The rod of a small air cylinder carries 491 N of push and 378 N of pull from piston to tooling, half as much again at proof pressure, and slides 20.2 mm at up to 500 mm/s. From the piston's rear face, with the rod in, the piston offers an 8 mm hole to 7 mm, countersunk to 11 mm over its first 2 mm, then a 12 mm hole to 17 mm; a 12 mm bearing spans 37.2 to 47.5 mm with a rubber lip seal at 39.9 to 42.7 mm, and the housing ends at 48 mm. Tooling needs 15 mm of M10 x 1.25 ending at 70.5 mm and a way to hold the rod against tightening; the seal, 11.45 mm inside, goes on over that end, the piston joint must be airtight, and 20,000 are made a year.

A bare sliding surface that meets shop air calls for stainless; I turn it from 304 and grind the running diameter to 11.95 mm, which leaves 0.05 mm in the bearing.

At the piston a ground 8.05 mm spigot presses into the 8 mm hole and makes the airtight joint. Its end is staked out to 11 mm in the countersink, so the pull is held by shape. At proof the spigot sees 1.5 × 378/50.9 = 11 N/mm².

Two flats, 10 mm across and 4.5 mm long, take a spanner. They start 0.5 mm ahead of the housing with the rod in, so they can always be reached. Behind them 30° ramps lift the seal's lip as it goes on, and a matching cone does so at the shoulder. The ramps end at 46.8 mm, so the working seal only meets the full round. An 8.3 mm neck gives the thread its run-out.

The part in CadQuery (millimetres):

```python
"""Rod. The rod, its spigot staked into the piston's countersink."""

from math import radians, tan
import cadquery as cq

STROKE = 20
ROD = 12
RAMP = tan(radians(30))  # slope of the ramps behind the flats and of the cone at the shoulder
BREAK = 0.3  # edge break and lead-in
BODY_L = 32.5 + STROKE
FLOOR_Z = 4.5  # from the housing's rear end to the piston's rear face with the rod in, which is z = 0 here
SPIGOT_D, SPIGOT_L, FLARE_D, FLARE_L = 8, 7, 11, 2
ROD_D, ROD_FLATS, FLATS_L = ROD - 0.05, 10, 4.5  # the flats run out in ramps that lift the rod seal's lip
THREAD_D = 10
THREAD_END = 17.5
THREAD_CHAMFER = 1
NECK_D, NECK_L, RAMP_END_D = 8.3, 2.5, 9.8
SHOULDER_Z = BODY_L + 5 - FLOOR_Z
ROD_L = SHOULDER_Z + THREAD_END
SPIGOT_FIT = SPIGOT_D + 0.05  # ground, and pressed airtight into the piston
ROD_OUTSIDE = [(SPIGOT_FIT, SPIGOT_L), (ROD_D - 2 * BREAK, SPIGOT_L), (ROD_D, SPIGOT_L + BREAK),
               (ROD_D, SHOULDER_Z - (ROD_D - RAMP_END_D) / 2 / RAMP), (RAMP_END_D, SHOULDER_Z), (NECK_D, SHOULDER_Z),
               (NECK_D, SHOULDER_Z + NECK_L), (THREAD_D, SHOULDER_Z + NECK_L), (THREAD_D, ROD_L - THREAD_CHAMFER),
               (THREAD_D - 2 * THREAD_CHAMFER, ROD_L)]


def half_section(*outline):
    """The face to revolve about Z."""
    return cq.Workplane("XZ").polyline([(d / 2, z) for d, z in outline]).close()


spigot = ((0, 0), (FLARE_D, 0), (SPIGOT_FIT, FLARE_L))

rod = half_section(*spigot, *ROD_OUTSIDE, (0, ROD_L)).revolve(360, (0, 0, 0), (0, 1, 0))

flat = (
    cq.Workplane("YZ")
    .polyline([(ROD_FLATS / 2, SHOULDER_Z), (ROD_FLATS / 2, SHOULDER_Z - FLATS_L),
               (ROD / 2, SHOULDER_Z - FLATS_L - (ROD - ROD_FLATS) / 2 / RAMP), (ROD / 2, SHOULDER_Z)])
    .close()
    .extrude(ROD / 2, both=True)
)

result = rod.cut(flat).cut(flat.mirror("XZ"))
```
